This is the pressure tube and body of a compact air cylinder, 71 mm long between two end caps 79.6 mm square. Datum: centre of the front end, z rearwards, +Y the port side.

- Piston seals run in a 63 mm bore, up to 10 bar. A magnet in the piston must be felt outside.
- Each cap has a 62.95 mm spigot, 3.5 long, with an O-ring centred 1.5 mm from the joint. Four M5 screws at (±17.5, ±33.5) reach 12 mm in. A blow pulls on one cap with 11 kN.
- 10 mm guide rods slide at (−28.25, 28.25) and (28.25, −28.25), to z = 62, without touching. M8 bolts may enter 7 mm from the rear at all four such corners.
- Switches need T-slots: mouth 5.35, inside 6.85, lip 2, depth 6.5. Their leads leave at ±16 on both X sides and ±8 underneath.

0 to 80 °C. 2,000 a year.

The slots and corner passages run the full length, so an extrusion gives them all at once, and aluminium lets the magnet's field through. I choose 6063-T6, 79 mm square, sawn and faced to 71 mm.

The bore is finished to 63 mm after extruding, with a lead-in 1 mm long at 30 degrees. It ends before the O-ring's centre at 1.5 mm. The thinnest wall under pressure, at the lower slots, is 2.0 mm: 1.0 MPa × 31.5 / 2.0 = 16 MPa. A channel in each X side takes out spare metal and leaves 2.3 mm over the bore.

Corner voids of 11.5 mm clear both the guide rods and the M8 bolts. A bolt in the rear cap would close a void and make the rod pump air, so a notch 2 mm wide and 1.5 deep in the front end vents each guide's void into the nearest slot. The M5 threads are 14 mm deep for 12 mm of screw; each screw must be tightened past its quarter of the blow, 11 / 4 = 2.75 kN.

The part in FreeCAD (millimetres):

```python
"""Barrel."""

import math
import FreeCAD as App
import Part
from FreeCAD import Vector

BORE = 63  # H8, honed
BODY_L = 99
SIDE, SLIM_SIDE = 79.6, 79
CORNER_R = 10
EDGE_BREAK = 0.3
SLOT_DEPTH = 6.5
SIDE_SLOT_AT = 16
UNDER_SLOT_AT = 8
CHANNEL_FLOOR_W = 10.4
CHANNEL_FLANK = 30  # degrees from square
CHANNEL_LIP_R = 1.5
MOUNT_SQUARE = 56.5  # ISO 21287, bore 63; the guide rods take two of its corners
SCREW_SPAN_X, SCREW_SPAN_Y = 35, 67
CAP_T = 14
CAP_SCREW = 5
DRILL_POINT = 140
BARREL_L = BODY_L - 2 * CAP_T
T_MOUTH, T_WIDTH = 5.35, 6.85  # T-slot for standard cylinder switches
T_LIP, T_FLOOR_R, T_LIP_R = 2, 1.5, 0.4
THIN_WALL = 2.3  # the channel's floor follows the bore
BARREL_CHANNEL_R = 1
VOID_D = 11.5  # room for guide rods and mounting bolts
VENT_W, VENT_DEPTH = 2, 1.5  # notch in the front end, by which each guide rod's void breathes into a T-slot
BORE_LEAD_IN, BORE_LEAD_ANGLE = 1, 30  # leads the seals in, and ends short of where the cap's O-ring bears
BARREL_THREAD_L, BARREL_DRILL, BARREL_DRILL_L = 14, 4.2, 17


def corners(across, high=None):
    return [(sx * across / 2, sy * (high or across) / 2) for sx, sy in ((1, 1), (-1, 1), (-1, -1), (1, -1))]


CAP_SCREWS = corners(SCREW_SPAN_X, SCREW_SPAN_Y)
MOUNTS = corners(MOUNT_SQUARE)
GUIDES = MOUNTS[1::2]
SLOTS = [(way, sign * at) for way, at in ((0, SIDE_SLOT_AT), (180, SIDE_SLOT_AT), (270, UNDER_SLOT_AT)) for sign in (-1, 1)]
CHANNELS = (0, 180)
VENT_END = (SLIM_SIDE / 2 - SLOT_DEPTH + VENT_W / 4, SIDE_SLOT_AT - T_WIDTH / 2 + VENT_W / 2)  # across the floor of the nearest T-slot
VENTS = list(zip(GUIDES, corners(2 * VENT_END[0], 2 * VENT_END[1])[1::2]))


def tan(degrees):
    return math.tan(math.radians(degrees))


def corner_r(side):
    return CORNER_R - (SIDE - side) / 2


def slot_places():
    return [App.Placement(Vector(), App.Rotation(Vector(0, 0, 1), way)) * App.Placement(Vector(0, at, 0), App.Rotation())
            for way, at in SLOTS]


def channel_points(floor, face):
    mouth = CHANNEL_FLOOR_W / 2 + (face - floor) * tan(CHANNEL_FLANK)
    return [(floor, -CHANNEL_FLOOR_W / 2), (face, -mouth), (face, mouth), (floor, CHANNEL_FLOOR_W / 2)]


def long_edges(shape, places):
    """Edges that run the length of the barrel through the (x, y) places."""
    middles = [Vector(x, y, BARREL_L / 2) for x, y in places]
    return [e for e in shape.Edges if any((e.CenterOfMass - m).Length < 0.01 for m in middles)]


def barrel_outline():
    """Outside of the extrusion: six T-slots and two channels."""
    face, round_floor = SLIM_SIDE / 2, BORE / 2 + THIN_WALL
    floor = math.sqrt(round_floor ** 2 - (CHANNEL_FLOOR_W / 2) ** 2)
    length = Vector(0, 0, BARREL_L)

    bottom, lip, top = face - SLOT_DEPTH, face - T_LIP, face + T_LIP
    wide, narrow = T_WIDTH / 2, T_MOUTH / 2
    points = [(bottom, -wide), (lip, -wide), (lip, -narrow), (top, -narrow),
              (top, narrow), (lip, narrow), (lip, wide), (bottom, wide)]
    t_slot = Part.Face(Part.makePolygon([Vector(x, y, 0) for x, y in points + points[:1]])).extrude(length)
    t_slot = t_slot.makeFillet(T_FLOOR_R, long_edges(t_slot, [(bottom, -wide), (bottom, wide)]))
    t_slot = t_slot.makeFillet((T_WIDTH - T_MOUTH) / 5, long_edges(t_slot, [(lip, y) for y in (-wide, -narrow, narrow, wide)]))

    a, b, c, d = [Vector(x, y, 0) for x, y in channel_points(floor, face)]
    channel = Part.Face(Part.Wire([
        Part.LineSegment(a, b).toShape(),
        Part.LineSegment(b, c).toShape(),
        Part.LineSegment(c, d).toShape(),
        Part.Arc(d, Vector(round_floor, 0, 0), a).toShape(),
    ])).extrude(length)

    outline = Part.makeBox(SLIM_SIDE, SLIM_SIDE, BARREL_L, Vector(-face, -face, 0))
    outline = outline.makeFillet(corner_r(SLIM_SIDE), long_edges(outline, corners(SLIM_SIDE)))
    for way in CHANNELS:
        outline = outline.cut(channel.rotated(Vector(), Vector(0, 0, 1), way))
    outline = outline.makeFillet(CHANNEL_LIP_R, long_edges(outline, corners(2 * face, 2 * c.y)))
    outline = outline.makeFillet(BARREL_CHANNEL_R, long_edges(outline, corners(2 * floor, CHANNEL_FLOOR_W)))
    for place in slot_places():
        outline = outline.cut(t_slot.transformed(place.toMatrix()))
    lips = [place.multVec(Vector(face, side * T_MOUTH / 2, 0)) for place in slot_places() for side in (-1, 1)]
    return outline.makeFillet(T_LIP_R, long_edges(outline, [(p.x, p.y) for p in lips]))


def from_front(places=((0, 0),)):
    """Places on the face at z = 0, for holes that run along +Z."""
    return [App.Placement(Vector(x, y, 0), App.Rotation(Vector(1, 0, 0), 180)) for x, y in places]


def from_back(z, places=((0, 0),)):
    """Places on the face at z, for holes that run along -Z."""
    return [App.Placement(Vector(x, y, z), App.Rotation()) for x, y in places]


def blind_thread(d, thread_l, core, core_l, lead=EDGE_BREAK):
    """The room of a blind tapped hole along -Z, with its chamfer and the core drill's point."""
    point = core / 2 / tan(DRILL_POINT / 2)
    chamfer = Part.makeCone(d / 2, d / 2 + lead, lead, Vector(0, 0, -lead))
    thread = Part.makeCylinder(d / 2, thread_l - lead, Vector(0, 0, -thread_l))
    drill = Part.makeCylinder(core / 2, core_l - thread_l, Vector(0, 0, -core_l))
    tip = Part.makeCone(0, core / 2, point, Vector(0, 0, -core_l - point))
    return chamfer.multiFuse([thread, drill, tip])


def vent(void, slot):
    """A notch from the middle of a void to its round end in a T-slot."""
    start, end = Vector(*void, 0), Vector(*slot, 0)
    along = (end - start) * (VENT_W / 2 / (end - start).Length)
    across = Vector(-along.y, along.x, 0)
    return Part.Face(Part.Wire([
        Part.LineSegment(start - across, end - across).toShape(),
        Part.Arc(end - across, end + along, end + across).toShape(),
        Part.LineSegment(end + across, start + across).toShape(),
        Part.LineSegment(start + across, start - across).toShape(),
    ])).extrude(Vector(0, 0, VENT_DEPTH))


mouth = BORE + 2 * BORE_LEAD_IN * tan(BORE_LEAD_ANGLE)
barrel = barrel_outline()
for x, y in MOUNTS:
    barrel = barrel.cut(Part.makeCylinder(VOID_D / 2, BARREL_L, Vector(x, y, 0)))

bore = Part.makeCylinder(BORE / 2, BARREL_L - 2 * BORE_LEAD_IN, Vector(0, 0, BORE_LEAD_IN)).multiFuse([
    Part.makeCone(mouth / 2, BORE / 2, BORE_LEAD_IN),
    Part.makeCone(BORE / 2, mouth / 2, BORE_LEAD_IN, Vector(0, 0, BARREL_L - BORE_LEAD_IN)),
])
barrel = barrel.cut(bore)

thread_room = blind_thread(CAP_SCREW, BARREL_THREAD_L, BARREL_DRILL, BARREL_DRILL_L)
for place in from_front(CAP_SCREWS) + from_back(BARREL_L, CAP_SCREWS):
    barrel = barrel.cut(thread_room.transformed(place.toMatrix()))

for void, slot in VENTS:
    barrel = barrel.cut(vent(void, slot))

result = barrel
Part.show(result)
```
